A rotor boom hangs under a drone's wing on bolts that pass through metal bushes. This piece holds the front bush between two ribs, and each bush has two of them, one above the other, so 800 are needed a year. The ribs are 4 mm plywood, with 20 mm between their faces and the bush's axis midway. Mortises can be cut in them. The bush is 12 mm in diameter, with a 16 mm collar that bears on the lower piece from beneath. The spar begins 14 mm behind the axis, and cables pass 24 mm ahead of it. At full rotor thrust the collar pushes up with 270 N, all of which the lower piece may have to take. The place is closed for good after assembly.

Once the wing is closed nobody can reach this joint, so the load should go through wood bearing on wood and not through glue alone. The block is laser-cut from 6 mm birch plywood and fills the 20 mm bay. It is 22 mm long, which stops 3 mm short of the spar.

A tab 8 mm long and 3.9 mm deep on each side stands in a rib's mortise. Each takes 135 N, which is 135 / (8 × 3.9) = 4.3 MPa in bearing.

The 12.1 mm hole leaves 9.9 mm of wood, both sides together. Taken as a beam between the tabs' middles, 24 mm apart, and loaded halfway, that section bends at 1,620 / 59 = 27 MPa, which birch plywood of this thickness bears.

CAD program (CadQuery, mm):

```python
"""Hardpoint block."""

import cadquery as cq

PLAY = 0.1  # in a glued slot or hole
THICK_PLY = 4
BLOCK_PLY = 6
BOOM_RIB = 12
BOOM_BAY = 2 * BOOM_RIB - THICK_PLY
HARDPOINT_D = 12
BLOCK_LENGTH = 22
BLOCK_TAB = 8
tab_y = 0

block = (
    cq.Workplane("XY")
    .center(0, tab_y / 2)
    .rect(BOOM_BAY, BLOCK_LENGTH + abs(tab_y))
    .extrude(BLOCK_PLY)
)
tabs = (
    cq.Workplane("XY")
    .center(0, tab_y)
    .rect(BOOM_BAY + 2 * (THICK_PLY - PLAY), BLOCK_TAB)
    .extrude(BLOCK_PLY)
)
bore = cq.Workplane("XY").circle(HARDPOINT_D / 2 + PLAY / 2).extrude(BLOCK_PLY)

result = block.union(tabs).cut(bore)
```
